- Job: holds the outer ends of two roller shafts under the chassis of a ball-driven robot. Datum: midway between the shafts, at axle height, on the face toward the rollers.
- Shafts: 12 mm, at 72.4 mm to each side. A 28 x 8 mm ball bearing is already pressed on each and must float along its axis, pushed inward by a wave washer (bore 23, outside 27.6, 1.4 mm high).
- Chassis: underside 60.2 mm above the datum. M5 screws come down at ±70 mm; 5 mm dowels at ±50 mm stand 5 mm into it. All are centred 6 mm outboard of the datum face.
- Room: pulley flanges of 42 mm start 14 mm outboard of the datum face; a tray lies 30 mm below the axles; the driven balls reach to 97 mm from the datum.
- Loads: each roller pushes 150 N toward the middle; the belt pulls up to 260 N.
- 90 a year, used indoors.

The thickness follows from the bearing: 8 mm for its width, 1.4 mm for the wave washer and 2.6 mm for a lip behind them make 12 mm, which leaves 2 mm to the pulleys. The lip's 24 mm hole supports the washer's outer part and clears the bearing's inner ring.

The seats are bored to 28.02 mm, so the plate slides over both bearings by hand and they can still move along. A press fit here would fight the bearings that locate the shafts at their other end.

I laser-cut the outline from 6061 plate, then bore the seats and face the top edge, since that edge sets the axle height. It takes two M5 threads, 12 mm deep, and two reamed dowel holes of 4.98 mm. An arch 90 mm wide is left open between the shafts, as each bearing's load goes up through its own leg, 47 mm wide.

The part in CadQuery (millimetres):

```python
"""Floating plate. It slides on by hand; its bearings float on wave washers, so the dowels alone set its place along the shafts."""

import math
import cadquery as cq

PITCH = {3: 0.5, 4: 0.7, 5: 0.8, 6: 1, 8: 1.25}  # ISO 261, coarse
WAVE_WASHER = (23, 27.6, 0.3, 1.4)  # for a 6001 bearing: bore, outside, sheet, working height at 40 N
BEARING_OD, BEARING_W = 28, 8  # 6001
LEAD_IN, PRESS = 0.5, 0.02  # chamfers; how much smaller than a dowel its hole is
BALL_D = 100
BALL_CIRCLE = 340
AXLE_Z = BALL_D / 2
SIDE_X = BALL_CIRCLE / 4  # from the middle to a side of the balls' triangle
ROLLER_D = 50
ROLLER_DENT = 0.2
ROLLER_Y = SIDE_X * math.sqrt(3) - (BALL_D + ROLLER_D) / 2 + ROLLER_DENT
PLATE_T, PLATE_ROUND, PLATE_LIP_D, PLATE_ARCH_W, PLATE_ARCH_H = 12, 20, 24, 90, 50
FLOATING_SEAT = (BEARING_OD + 0.02, BEARING_W + WAVE_WASHER[3])
PLATE_SCREW_Y, PLATE_DOWEL_Y, DOWEL_D, DOWEL_L, DOWEL_OUT = 70, 50, 5, 16, 5
TOP_UNIT = dict(ball=45, cup=62, up=34.5, out=19, rim=96, t=2.8, lip=3.7, pcd=80)  # ball transfer on the ball's pole
TOP_UNIT_Z = BALL_D + TOP_UNIT["out"]
CHASSIS_TOP = TOP_UNIT_Z - TOP_UNIT["t"]
CHASSIS_T = 6
CHASSIS_Z = CHASSIS_TOP - CHASSIS_T
PLATE_TOP = CHASSIS_Z - AXLE_Z
PLATE_TAPS = [(sx * PLATE_SCREW_Y, 0) for sx in (-1, 1)]
PLATE_PINS = [(sx * PLATE_DOWEL_Y, 0) for sx in (-1, 1)]


def drilled(places, d, depth):
    """Drills for the plate's top edge, pointing down into it."""
    top = cq.Workplane("XZ", origin=(0, PLATE_TOP, -PLATE_T / 2))
    return top.pushPoints(places).circle(d / 2).extrude(depth)


def tapped(places, m, depth):
    """Blind threads, drilled three pitches deeper."""
    return drilled(places, m, depth).union(drilled(places, m - PITCH[m], depth + 3 * PITCH[m]))


def plate_blank():
    end, arch = ROLLER_Y + PLATE_ROUND, PLATE_ARCH_W / 2
    rounded = [(arch, PLATE_ARCH_H - PLATE_ROUND, 16), (arch, -PLATE_ROUND, 10), (end, -PLATE_ROUND, PLATE_ROUND)]
    half = [(x, y) for x, y, r in rounded] + [(end, PLATE_TOP)]
    blank = cq.Workplane("XY").polyline(half + [(-x, y) for x, y in half[::-1]]).close().extrude(-PLATE_T)
    for x, y, r in rounded:
        for sx in (-1, 1):
            blank = blank.edges(cq.selectors.NearestToPointSelector((sx * x, y, -PLATE_T / 2))).fillet(r)
    return blank


PLATE_SEATS = [(sx * ROLLER_Y, 0) for sx in (-1, 1)]


def bearing_plate(bore, depth):
    """Drawn lying flat, from the brief's datum: y is up on the robot, and z points to the rollers, toward which the bearing seats open."""
    return (
        plate_blank()
        .cut(cq.Workplane("XY").pushPoints(PLATE_SEATS).circle(bore / 2).extrude(-depth))
        .cut(cq.Workplane("XY").pushPoints(PLATE_SEATS).circle(PLATE_LIP_D / 2).extrude(-PLATE_T))
        .faces(">Z")
        .edges("%CIRCLE")
        .filter(lambda e: abs(2 * e.radius() - bore) < 0.001)
        .chamfer(LEAD_IN)
        .cut(tapped(PLATE_TAPS, 5, 12))
        .cut(drilled(PLATE_PINS, DOWEL_D - PRESS, DOWEL_L - DOWEL_OUT + 1))
        .cut(drilled(PLATE_PINS, DOWEL_D - 0.2, DOWEL_L - DOWEL_OUT + 3))
    )


result = bearing_plate(*FLOATING_SEAT)
```
